Two neighbouring AA cells in a toy's battery box lie side by side, 15 mm apart, pointing opposite ways. This part joins the plus of the left one to the minus of the right one, seen from the cells.

It pushes up from below into an ABS slot 28.5 mm wide, 11.2 high and 1.2 deep, and must stay there by itself. The cell axes lie 7.3 mm above your lower edge. Measured from the plane of your part's back, the plus button ends at 1.5 mm and the minus face at 3.7 mm for a cell of 50.3 mm; cells vary from 49.2 to 50.5 mm. The box's end wall has its face at 2.5 mm, with openings 6.2 mm wide for the plus and 9.2 mm for the minus. A reversed cell must not touch the plus side. Current is 0.44 A. The toy gets dropped, and rooms may be damp. 200,000 a year.

Spring, conductor and fastening can all be one strip here: stainless spring steel 301, 0.2 mm thick, stamped and bent in a progressive die. It resists damp without depending on a coating.

The plate is 28 by 11 mm. Barbs on both edges make it 28.9 mm wide, so they bite about 0.2 mm into each end of the slot.

The plus leaf is short, 5 mm wide and bent out by only about 16 degrees when free, 10 under a cell. Even when free it stays some 0.2 mm behind the wall's face, so a flat minus end cannot reach it and only a button can. That holds only while the plate lies at the back of its slot: a strip of 0.2 mm alone has about 1 mm of play in a slot 1.2 mm deep, and if it sits forward a reversed cell touches the leaf. So the plate has two lugs, one on each side of the plus leaf and just above where the barbs bite, 1.5 mm wide and 3 mm long, hinged at the top and bent 1.2 mm forward. The slot's front wall, 1 mm in front of the plate or a little less with its draft, springs them back by 0.2 mm or more, and they press the plate against the back. They enter the slot before the barbs bite, so the barbs catch the plate in its right place.

The minus leaf has to take up the whole variation in cell length. It is 8 mm wide and folded back round a 0.8 mm radius, by about 154 degrees when free and 170 under a cell, which gives it a free arm of 9.5 mm in little depth. The shortest cell still bends it by about 1.4 mm. I estimate 2 N there, to be measured on samples.

The part in CadQuery (millimetres):

```python
"""Bridge contact near, drawn with its leaves as they stand under cells of 50.3 mm and its lugs as they stand in the slot.
The die bends them to their free angles, about 16 and 154 degrees for the leaves and 24 for the lugs."""

import math

import cadquery as cq

CELL_PITCH = 15
STRIP, CONTACT_W, CONTACT_H = 0.2, 13, 11
LEAVES = {"+": (1, 5, 1.5, 2, 10.3, 7.1), "-": (-1, 8, 1, 0.8, 169.6, 9.5), "lug": (-1, 1.5, 10, 0.5, 20.2, 2.8)}  # way, width, root, radius, angle, length
CONTACT_BARB = [(0, 4), (0.45, 4), (0, 7)]  # on both edges, where it bites into the ends of its slot


def leaves(poles):
    return [((k - (len(poles) - 1) / 2) * CELL_PITCH, pole) for k, pole in enumerate(poles)]


def contact_half(poles):
    return (CONTACT_W + (len(poles) - 1) * CELL_PITCH) / 2


def lugs(poles):
    """Places of the lugs, on both sides of a plus leaf, that press the plate against the back of its slot."""
    out = (LEAVES["+"][1] + 2 + LEAVES["lug"][1]) / 2
    return [x + way * out for x, pole in leaves(poles) if pole == "+" for way in (1, -1)]


def contact_frame(poles):
    """A plate of spring strip, flat on z = 0, cut free round each leaf and lug."""
    half = contact_half(poles)
    frame = (
        cq.Workplane("XY")
        .box(2 * half, CONTACT_H, STRIP, centered=(True, False, False))
        .edges("|Z")
        .fillet(0.5)
    )
    for way in (1, -1):
        barb = [(way * (half + x), y) for x, y in CONTACT_BARB]
        frame = frame.union(cq.Workplane("XY").polyline(barb).close().extrude(STRIP))
    for x, pole in leaves(poles):
        way, width, root = LEAVES[pole][:3]
        window = (
            cq.Workplane("XY")
            .center(x, root + way * (CONTACT_H - 0.4) / 2)
            .rect(width + 2, CONTACT_H + 0.4)
            .extrude(STRIP)
        )
        tongue = cq.Workplane("XY").center(x, root - 0.3 * way).rect(width, 0.6).extrude(STRIP)
        frame = frame.cut(window).union(tongue)
    width, root = LEAVES["lug"][1:3]
    for x in lugs(poles):
        opening = cq.Workplane("XY").center(x, root - 1.7).rect(width + 0.8, 3.4).extrude(STRIP)
        frame = frame.cut(opening)
    return frame


def leaf(x, pole):
    """A leaf that bends up from its root and runs on straight."""
    way, width, root, radius, angle, length = LEAVES[pole]

    def on_arc(r, degrees):
        a = math.radians(degrees)
        return root + r * math.cos(a), radius + STRIP + r * math.sin(a)

    start, middle, end = -90, -90 + way * angle / 2, -90 + way * angle
    inner, outer = radius, radius + STRIP
    reach = (
        -way * length * math.sin(math.radians(end)),
        way * length * math.cos(math.radians(end)),
    )
    inner_end = on_arc(inner, end)
    return (
        cq.Workplane("YZ", origin=(x, 0, 0))
        .moveTo(*on_arc(outer, start))
        .threePointArc(on_arc(outer, middle), on_arc(outer, end))
        .line(*reach)
        .lineTo(inner_end[0] + reach[0], inner_end[1] + reach[1])
        .lineTo(*inner_end)
        .threePointArc(on_arc(inner, middle), on_arc(inner, start))
        .close()
        .extrude(width / 2, both=True)
    )


poles = "+-"

strip = contact_frame(poles)
for x, pole in leaves(poles):
    strip = strip.union(leaf(x, pole))
for x in lugs(poles):
    strip = strip.union(leaf(x, "lug"))

result = strip
```
